An ultrasonic sensor looks forward out of a small robot car for schools. This upright plate holds it, closes the front and locates the car's removable floor. The inside should stay visible.

Datum: ground on the centreline; x across, z up, mm.
- Side walls: inner faces at x ±50, 3 thick, each with a slot 11.3 high and 3.3 wide, centred at z 32.5.
- Floor: z 18 to 21, with a slot 40.3 x 3.3 on the centreline. It is screwed up against other parts and must not be held down by this plate.
- Hood above, rising rearward at 14°. At this plate's front face its underside is at z 46.1 and its top at 49.2. It has a slot 40.3 long on the centreline.
- Sensor: two cans 16 across at x ±13, z 32.5, put in from behind.
- Load: the sensor's 9 g, and fingers pushing on its plugs.
- 500 a year, dry classrooms.

With only a 9 g sensor to hold, this can be a flat 3 mm plate of clear blue acrylic. Laser cutting gives the outline and openings in one pass.

The two sensor openings are 16.3 mm, so each can has 0.15 mm around it for glue. A 14 x 9.5 mm window joins them.

Tabs 11 mm high go through the side walls and are cemented, with 0.5 mm chamfers at their tips as a lead-in. A 40 mm tongue goes down to z 18, level with the floor's underside, and locates it. Beside the tongue the plate stops at z 21.3. The 0.3 mm gap lets the floor seat on its own supports and not on this plate.

At the top the shoulders end at z 46, just under the hood. A second 40 mm tongue rises to z 49, inside the hood's slot and below its upper face, so nothing sticks out.

CAD program (OpenSCAD, mm):

```openscad
// Nose plate. Drawn flat: Y is the height above the ground. Its lower tongue locates the floor.

$fn = 96;

SHEET = 3;
SHEET_TOLERANCE = 0.2;  // each sheet is gauged before it is cut
SLOT_PLAY = SHEET_TOLERANCE + 0.1;  // here the gap above the removable floor; keep cement out of it
INNER_W = 100;
FLOOR_Z = 18;
FLOOR_TOP = FLOOR_Z + SHEET;
NOSE_TOP = 46;
NOSE_TONGUE_W = 40;
NOSE_TONGUE_TOP = 49;
NOSE_TAB_H = 11;
EYE_PITCH = 26;
EYE_Z = 32.5;
EYE_D = 16.3;
BRIDGE_WINDOW = [14, 9.5];
BRIDGE_Z = 36.5;

module chamfered_rectangle(w, h, c = 0.5) {
    hull() {
        square([w - 2 * c, h], center = true);
        square([w, h - 2 * c], center = true);
    }
}

// Tabs through both side plates, their tips chamfered as a lead-in.
module tab_row(places, length) {
    for (y = places)
        translate([0, y])
            chamfered_rectangle(INNER_W + 2 * SHEET, length);
}

foot = FLOOR_TOP + SLOT_PLAY;

module outline() {
    difference() {
        union() {
            translate([0, (FLOOR_Z + NOSE_TONGUE_TOP) / 2])
                chamfered_rectangle(NOSE_TONGUE_W, NOSE_TONGUE_TOP - FLOOR_Z);
            translate([0, (foot + NOSE_TOP) / 2])
                square([INNER_W, NOSE_TOP - foot], center = true);
            tab_row([EYE_Z], NOSE_TAB_H);
        }
        for (side = [-1, 1])
            translate([side * EYE_PITCH / 2, EYE_Z])
                circle(d = EYE_D);  // for the HC-SR04's cans
        translate([0, BRIDGE_Z])
            square(BRIDGE_WINDOW, center = true);
    }
}

linear_extrude(height = SHEET)
    outline();
```
